This piece is the backbone of a robot's leg arm, which rocks on the wheel axle. Measure from the pivot, x negative toward the nose and z up. The journal is 4.46 mm. A 2 mm cheek with the same bore is cemented to each side of this piece there, which makes the bearing 6 mm long. A lift link acts through a 3.5 mm spigot at x = -53.5, z = 1. At x = -63 a 2 mm upright plate continues the arm, turned 30° in plan. That plate spans z = -3 to 11 and has an edge notch from z = 1.5 to 6.5. A flat strip, 2 mm thick, runs underneath with its top at z = -3; its slots are 4.3 x 2.3 mm at x = -10.5 and -58. A hand can press the foot, 82 mm ahead of the pivot, with 8 N upward, which the link resists. Use is indoors. Make 20 a year.

The main load is in the beam's own plane, so a 2 mm acrylic sheet standing on edge suits it. It is laser-cut, and the pivot is then reamed to 4.5 mm for a 0.04 mm running fit.

Most of the beam is 5 mm deep. The worst bending is just behind the link: 8 x 33 - 12.3 x 4.5 = 209 N mm. With a section modulus of 2 x 5²/6 = 8.3 mm³ that gives 25 MPa, about a third of acrylic's strength, before the strip below helps.

At the nose the beam ramps up to 14 mm to match the upright plate, and a middle finger locks into the plate's notch. Two 4 mm tabs enter the strip. Round the pivot the sheet grows to 10 x 11 mm and leaves at least 2.75 mm beside the bore. The link's hole is 3.6 mm, for bonding, with at least 1.9 mm of sheet around it.

The part in CadQuery (millimetres):

```python
"""Arm beam, drawn flat: the pivot is the origin, x is as in the brief, and y here is the brief's z (up)."""

import cadquery as cq

SHEET = 2  # cast sheet, picked to within 0.1
GLUE_PLAY = 0.1  # metal and nylon are bonded to the acrylic with two-part methacrylate, cold and without pressure
PIVOT_D = 4.5
BEAM_BOTTOM, BEAM_TOP = -3, 2
BOSS_L, BOSS_TOP, BOSS_CORNER = 10, 6, 1.5
BOSS_THROAT = 0.8
RAMP_FOOT_X, RAMP_HEAD_X, KNEE_TOP = -49, -59.5, 11
BOLT_X, BOLT_Z = -53.5, 1
KINK_X = -63
FINGER_OUT, FINGER_BACK = 1, 1.4
FINGER_H = (KNEE_TOP - BEAM_BOTTOM) / 3
RIB_TAB = 4
BEAM_TABS_X = (-10.5, -58)
SPIGOT_D = 3.5


def patch(x0, x1, y0, y1):
    """A rectangle between two corners, as thick as the sheet."""
    return (
        cq.Workplane("XY")
        .moveTo((x0 + x1) / 2, (y0 + y1) / 2)
        .rect(abs(x1 - x0), abs(y1 - y0))
        .extrude(SHEET / 2, both=True)
    )


def corners(body, *points):
    """The body's upright edges at these points."""
    upright = body.edges("|Z")
    return body.newObject([upright.edges(cq.selectors.NearestToPointSelector((*p, 0))).val() for p in points])


boss_bottom, root = BEAM_BOTTOM - SHEET, KINK_X + FINGER_BACK
beam = (
    cq.Workplane("XY")
    .polyline([
        (root, BEAM_BOTTOM),
        (-BOSS_L / 2, BEAM_BOTTOM),
        (-BOSS_L / 2, boss_bottom),
        (BOSS_L / 2, boss_bottom),
        (BOSS_L / 2, BOSS_TOP),
        (-BOSS_L / 2, BOSS_TOP),
        (-BOSS_L / 2, BEAM_TOP),
        (RAMP_FOOT_X, BEAM_TOP),
        (RAMP_HEAD_X, KNEE_TOP),
        (root, KNEE_TOP),
    ])
    .close()
    .extrude(SHEET / 2, both=True)
)
beam = corners(
    beam,
    (-BOSS_L / 2, BOSS_TOP),
    (BOSS_L / 2, BOSS_TOP),
    (BOSS_L / 2, boss_bottom),
    (-BOSS_L / 2, BEAM_TOP),
    (RAMP_FOOT_X, BEAM_TOP),
    (RAMP_HEAD_X, KNEE_TOP),
).fillet(BOSS_CORNER)
beam = corners(beam, (-BOSS_L / 2, BEAM_BOTTOM)).fillet(BOSS_THROAT)

beam = beam.union(patch(KINK_X - FINGER_OUT, root, BEAM_BOTTOM + FINGER_H, KNEE_TOP - FINGER_H))  # the middle finger
for x in BEAM_TABS_X:
    beam = beam.union(patch(x - RIB_TAB / 2, x + RIB_TAB / 2, boss_bottom, BEAM_BOTTOM))

beam = beam.faces(">Z").workplane(origin=(0, 0, 0)).hole(PIVOT_D)  # reamed
beam = beam.faces(">Z").workplane(origin=(0, 0, 0)).pushPoints([(BOLT_X, BOLT_Z)]).hole(SPIGOT_D + GLUE_PLAY)

result = beam
```
